Between a 1.2 mm steel control rod and a plastic lever there must be a swivel that grips the rod wherever the mechanic sets it. The lever is 2.5 mm thick with a 2.2 mm bore, and the rod's axis runs 4.5 mm from the lever's middle plane, square to the bore. The joint turns by about 30° each way, thousands of times, under a few newtons; a jam can bring 20 N along the rod. An M2 lock nut on a 0.3 mm washer and an M2.5 × 4 cap screw are stock items. Yearly need: 10,000.

Everything round lies on one axis, so I turn it from brass bar, which cuts cleanly and runs well in plastic. The rod's hole is cross-drilled afterwards.

The 2 mm shank is plain for 2.7 mm, 0.2 more than the lever's thickness. The lock nut keeps its place on the thread, so it can be stopped just short of pinching the swivel. A jam bends the shank with 20 × 3.15 = 63 N·mm, about 80 MPa, which brass carries.

The barrel is 5 mm across and 7.2 mm long. The cross hole, 1.3 mm wide, lies 3.15 mm above its shoulder, which puts the rod on its line. The clamp screw comes down the barrel's own axis onto the rod, with about 3.4 mm of M2.5 thread above it, and its head stays clear of the barrel's end. The drilled hole ends just above the shoulder, so the shank stays solid.

The part in FreeCAD (millimetres):

```python
"""Rod connector. A barrel whose plain shank swivels in the lever (the horn) under an M2 lock nut; an M2.5 screw clamps the rod in it.

z = 0 is the barrel's shoulder, with the shank below it; the lever's middle plane lies at z = -1.35.
"""

import math
import FreeCAD as App
import Part
from FreeCAD import Vector

ARM_U = 117
HORN_U = 116
HORN_THICK = 2.5
ROD_JOG = 7
ROD_U = ARM_U + ROD_JOG / 2
BARREL_D, BARREL_LENGTH, JOURNAL_LENGTH, STUD_D, STUD_LENGTH = 5, 7.2, HORN_THICK + 0.2, 2, 3.3
ROD_HOLE_D, CLAMP_D, CLAMP_DEPTH, CLAMP_DRILL, CLAMP_DRILL_DEPTH = 1.3, 2.5, 5.2, 2.05, 6
CONNECTOR_CHAMFER = 0.3
BARREL_U = HORN_U + JOURNAL_LENGTH / 2


def slope(degrees):
    return math.tan(math.radians(degrees))


end = -JOURNAL_LENGTH - STUD_LENGTH
points = [(0, end), (STUD_D / 2 - CONNECTOR_CHAMFER, end), (STUD_D / 2, end + CONNECTOR_CHAMFER), (STUD_D / 2, 0), (BARREL_D / 2, 0),
          (BARREL_D / 2, BARREL_LENGTH - CONNECTOR_CHAMFER), (BARREL_D / 2 - CONNECTOR_CHAMFER, BARREL_LENGTH), (CLAMP_D / 2, BARREL_LENGTH),
          (CLAMP_D / 2, BARREL_LENGTH - CLAMP_DEPTH), (CLAMP_DRILL / 2, BARREL_LENGTH - CLAMP_DEPTH), (CLAMP_DRILL / 2, BARREL_LENGTH - CLAMP_DRILL_DEPTH),
          (0, BARREL_LENGTH - CLAMP_DRILL_DEPTH - CLAMP_DRILL / 2 / slope(59))]
profile = Part.Face(Part.makePolygon([Vector(x, 0, z) for x, z in points + points[:1]]))
part = profile.revolve(Vector(0, 0, 0), Vector(0, 0, 1), 360)
rod_hole = Part.makeCylinder(ROD_HOLE_D / 2, 2 * BARREL_D, Vector(0, -BARREL_D, ROD_U - BARREL_U), Vector(0, 1, 0))

result = part.cut(rod_hole)
Part.show(result)
```
